A hold-down arm keeps the outer turn of a foil roll from springing open, and this part turns the arm from an air actuator at the back of the decoiler. Measured from the arm's mid-plane, the arm's shrink hub, bore 40 mm, reaches from −40 to +50 mm, an oiled bronze bush of 40 mm bore sits from 50 to 90 mm, a 44 mm passage follows, and the actuator's hollow pinion, 38 mm with two flats 32 mm apart, lies from 1,002 to 1,098 mm. It can only be put in from the arm's side, swings through 35° and passes 75 N m to a roller 521 mm out; the actuator's angle sensor reads the arm's place, and production is 16 a year.

With the arm and its actuator almost a metre apart, twist matters more than strength. At 40 mm diameter, 75 N m stresses the shaft to only 16 × 75,000/(π × 40³) = 6 MPa. Over the 0.95 m between hub and pinion it twists 0.2°, which is under 2 mm at the roller. At 30 mm the twist would be three times as much, and the sensor would misread the arm by that.

The diameters step down from the arm's end: a tight 40 mm seat for the hub, a slightly smaller running length for the bush, and 38 mm for the pinion. So the shaft slides in from the arm's side, and the hub's seat never has to pass the bush.

It is turned between centres from 42CrMo4, ground and chromed, and two flats, 90 mm long, are milled for the pinion. A 30 mm stub stands out in front of the hub.

CAD program (build123d, mm):

```python
"""Hold shaft."""

import math
from build123d import *

def both(half):
    return -half, half


def rect(us, vs, radius=0):
    return [(us[0], vs[0], radius), (us[1], vs[0], radius), (us[1], vs[1], radius), (us[0], vs[1], radius)]


UP = (0, 0, 1)
REAR = (1, 0, 0)
FAR = (0, 1, 0)
SIDES = (-1, 1)  # operator's side, drive side
CUT = Mode.SUBTRACT
PRESS_FIT = 0.04
LIGHT_FIT = 0.012
F7 = -0.04
HOUSING_YS = (590, 1000)
HOLD_END_D = 38
HOLD_FLATS = 32


def closed(runs):
    """A face bounded by points and three-point arcs, with straight lines between them."""
    edges = [Edge.make_three_point_arc(*run) for run in runs if len(run) == 3]
    edges += [Edge.make_line(a[-1], b[0]) for a, b in zip(runs, runs[1:] + runs[:1]) if (Vector(a[-1]) - Vector(b[0])).length > 1e-5]
    return Face(Wire.combine(edges)[0])


def rounded(corners):
    """A polygon; a third number rounds that corner."""
    spots, runs = [Vector(c[:2]) for c in corners], []
    for k, (corner, spot) in enumerate(zip(corners, spots)):
        if len(corner) == 2 or not corner[2]:
            runs.append([spot])
            continue
        a, b = (spots[k - 1] - spot).normalized(), (spots[(k + 1) % len(spots)] - spot).normalized()
        half = math.acos(a.dot(b)) / 2
        back = corner[2] / math.tan(half)
        runs.append([spot + a * back, spot + (a + b).normalized() * corner[2] * (1 / math.sin(half) - 1), spot + b * back])
    return closed(runs)


def prism(axis, span, *outlines, mode=Mode.ADD):
    """Extrudes sketches along an axis, from one level to the other."""
    plane, way = {"x": (Plane.YZ, REAR), "y": (Plane.XZ, FAR), "z": (Plane.XY, UP)}[axis]
    start = Pos(Vector(way) * min(span)) * plane.location
    extrude([(o if isinstance(o, Face) else rounded(o)).moved(start) for o in outlines], amount=abs(span[1] - span[0]), dir=way, mode=mode)


def turned(*profile, mode=Mode.ADD):
    """Revolves (diameter, y) points about the y axis; a third number rounds that corner."""
    revolve(rounded([(p[0] / 2, *p[1:]) for p in profile]), Axis.Y, mode=mode)


def shaft(start, *steps, lead=1):
    """A stepped shaft along y from start, each step (diameter, end), with a lead-in at both ends."""
    profile, y = [(0, start), (steps[0][0] - 2 * lead, start)], start + lead
    for diameter, end in steps:
        profile, y = profile + [(diameter, y), (diameter, end)], end
    turned(*profile[:-1], (diameter, y - lead), (diameter - 2 * lead, y), (0, y))


def beside_flats(across, diameter):
    """What two flats take off a shaft, and add to its hub."""
    return [rect((s * across / 2, s * (diameter / 2 + 1)), both(diameter / 3)) for s in SIDES]


with BuildPart() as piece:
    shaft(-62, (30, -40), (40 + PRESS_FIT, 48), (40 + F7, HOUSING_YS[1] - 10), (HOLD_END_D + LIGHT_FIT, HOUSING_YS[1] + 90))
    prism("y", (HOUSING_YS[1], HOUSING_YS[1] + 90), *beside_flats(HOLD_FLATS, HOLD_END_D), mode=CUT)

result = piece.part
```
